Moist air is drawn from the washing bowls of a wafer cleaner through flexible hoses into a common exhaust duct. Each hose needs a connection on the duct.

- Stands on the flat top of a duct 100 mm square, over a round hole of 45 mm.
- The hose comes from above. Its other end fits a pipe of 48.3 mm outside diameter, and the same hose should fit here.
- Flow: 160 m³/h shared by four connections. The duct has only 150 Pa of suction to spend.
- Air at up to 60 °C carries mist of water and glycol ether. What condenses must run down into the duct.
- The joint to the duct must be tight.
- 48 a year.

This is a length of pipe, and the hose settles its size: 48.3 mm outside, as at the bowl. With a wall of 1.6 mm the bore is 45.1, so it meets the duct's 45 mm hole with a step of only 0.05 mm. Drops run down past it and don't collect in a ring.

The pipe stands on the duct and is welded round its outside. Both ends are sawn square, and nothing needs machining. 304 stands up to the damp and welds well.

Each inlet passes 40 m³/h. Through 1600 mm² that is 7 m/s, and air at that speed has a dynamic pressure of 0.6 x 7² = 29 Pa. The suction of 150 Pa can afford it.

The length is 45 mm, nearly one diameter, which gives the hose and its clip room to grip.

The part in build123d (millimetres):

```python
"""Header inlet."""

from build123d import *

STUB_D = 48.3
STUB_WALL = 1.6
INLET_L = 45
CENTRE = [(0, 0)]


def raised(sketch, span, axis="Z", mode=Mode.ADD):
    low, high = sorted(span)
    plane = {"X": Plane.YZ.offset(low), "Y": Plane.XZ.offset(-high), "Z": Plane.XY.offset(low)}[axis]
    extrude(plane * sketch, high - low, dir=plane.z_dir, mode=mode)


def boss(d, span, at=CENTRE, axis="Z", mode=Mode.ADD):
    with BuildSketch(mode=Mode.PRIVATE) as outline:
        with Locations(*at):
            Circle(d / 2)
    raised(outline.sketch, span, axis, mode)


def holes(d, span, at=CENTRE, axis="Z"):
    boss(d, span, at, axis, Mode.SUBTRACT)


PIECES = {}
STAINLESS = ("stainless steel 304", "stainless steel")


def listed(maker, entry, name=None):
    maker.piece = name or maker.__name__.removeprefix("make_").replace("_", " ").capitalize()
    PIECES[maker.piece] = entry
    return maker


def made(stock, **more):
    return lambda maker: listed(maker, {"folder": maker.__name__.removeprefix("make_"), "material": stock[0], "finish": stock[1], **more})


def make_sleeve(bore, d, length):
    with BuildPart() as sleeve:
        boss(d, (0, length))
        holes(bore, (0, length))
    return sleeve.part


@made(STAINLESS)
def make_header_inlet():
    return make_sleeve(STUB_D - 2 * STUB_WALL, STUB_D, INLET_L)


result = make_header_inlet()
```
